Five lamps on a small board show a toy's remaining lives through its roof, and this part carries their light outside and fills the openings; 100,000 are needed a year. Measured from the board's top face below the front opening, the five openings follow at 3.4 mm pitch, each 5.8 mm across the toy and 1.6 mm along it. The roof is 1.1 mm thick and arched across on a 10 mm radius, and its crest rises from 4.3 mm at the front opening to 5.0 mm at the last. The board is screwed up from below after this part is in, the lamps should look dark when off, and fingers will press on the bars.

One moulding replaces five loose windows, which would each have to be placed by hand. Smoked polycarbonate passes the lamps' light, hides them when they are off, and stands knocks.

Five bars of 5.6 by 1.4 mm leave 0.1 mm all round in their openings and stand 0.55 mm proud of the roof. They grow from a common plate, 5.8 by 15.6 mm and 1.1 mm thick, that follows the arch 0.1 mm below the roof's inside. The plate cannot pass the openings, so the strip cannot be pulled out.

Two feet, 1.2 mm across at the tip, stand on the board 1.7 and 11.9 mm behind the front opening. Both places lie midway between lamps. When the board is screwed up, the feet trap the strip without glue and carry a finger's push down to the board.

CAD program (FreeCAD, mm):

```python
"""Light strip, in the toy's frame: y runs toward the rear and z up. The board's top face below the front opening lies at y = 2.4, z = 47.55."""

import math

import FreeCAD as App
import Part
from FreeCAD import Vector

THIN = 1.1
SMALL_BOARD_T = 0.8
SPINE_CROWN_R = 10
SPINE_CROWN = [(-14, 50.1), (2, 51.8), (18, 52.6), (34, 52.1)]
EYE_Z = 47.8
BARS, BAR_Y, BAR_PITCH, BAR_W, BAR_L, BAR_H = 5, 2.4, 3.4, 5.6, 1.4, 0.55
SPINE_BOARD_Z = 46.75


def post(at, d, length, draft):
    """A round post or hole of diameter d at its start, which narrows by draft along its way."""
    return Part.makeCone(d / 2, d / 2 - length * math.tan(math.radians(draft)), length, at)


def spine_crown(wall):
    """All under the spine's arched top."""
    along = Vector(0, 1, 0)
    sections = []
    for y, z in SPINE_CROWN:
        centre = Vector(0, y, z - SPINE_CROWN_R)
        circle = Part.makeCircle(SPINE_CROWN_R - wall, centre, along)
        sections.append(Part.Wire([circle.rotated(centre, along, 90)]))  # seam at the bottom
    return Part.makeLoft(sections, True)


def rounded_block(y, width, length, radius):
    """A block up from EYE_Z, centred on x = 0 and the given y, with rounded upright edges."""
    block = Part.makeBox(width, length, 7, Vector(-width / 2, y - length / 2, EYE_Z))
    return block.makeFillet(radius, [e for e in block.Edges if e.BoundBox.ZLength > 1])


BAR_YS = [BAR_Y + k * BAR_PITCH for k in range(BARS)]
SPINE_BOARD_TOP = SPINE_BOARD_Z + SMALL_BOARD_T
STRIP_FEET = (BAR_Y + BAR_PITCH / 2, BAR_YS[-1] - BAR_PITCH / 2)

bar_crown = spine_crown(-BAR_H)
bars = [rounded_block(y, BAR_W, BAR_L, 0.35).common(bar_crown) for y in BAR_YS]

strip = rounded_block(BAR_YS[BARS // 2], BAR_W + 0.2, (BARS - 1) * BAR_PITCH + BAR_L + 0.6, 0.4)
strip = strip.common(spine_crown(THIN + 0.1))
strip = strip.fuse(bars).removeSplitter()
strip = strip.cut(spine_crown(THIN + 1.2))
feet = [post(Vector(0, y, SPINE_BOARD_TOP), 1.2, 2.6 + 0.05 * (y - BAR_Y), draft=-1) for y in STRIP_FEET]  # feet on the board
strip = strip.fuse(feet).removeSplitter()

result = strip
Part.show(result)
```
